Every valve, 1,500 a year, carries a plate on which the site marks its tag number and rating. It goes on a flat pad on the frame's leg, 23 mm wide and 61 mm high within its rounded edges. Two round-headed pins, 2.5 mm in diameter, 2.7 mm over the ridges beside their grooves, with 4.4 mm heads, are driven into the pad on its upright centre line, 24 mm above and below the middle. The plate is hosed down and must stay legible for ten years.

Stainless 304 sheet doesn't rust or need a coating, and it can be stamped or engraved. At 0.8 mm it is stiff enough to lie flat between two pins.

The plate measures 22 x 58 mm, which nearly fills the pad without hanging over its rounded edges. The corners have a 2 mm radius, and tumbling after laser cutting takes off the burrs, so it doesn't cut hands.

The two holes are 3 mm, 48 mm apart. Over the pins' ridges they leave 0.3 mm of play for the pins' spacing, and the 4.4 mm heads still cover them. The face is blank for the site's own marking.

CAD program (CadQuery, mm):

```python
"""Nameplate."""

import cadquery as cq

PLATE_W, PLATE_H, PLATE_T, PLATE_R = 22, 58, 0.8, 2
PIN_PITCH = 48
PIN_HOLE = 3

result = (
    cq.Workplane("XY")
    .box(PLATE_W, PLATE_H, PLATE_T, centered=(True, True, False))
    .edges("|Z")
    .fillet(PLATE_R)
    .faces(">Z")
    .workplane(origin=(0, 0, PLATE_T))
    .pushPoints([(0, -PIN_PITCH / 2), (0, PIN_PITCH / 2)])
    .hole(PIN_HOLE)
)
```
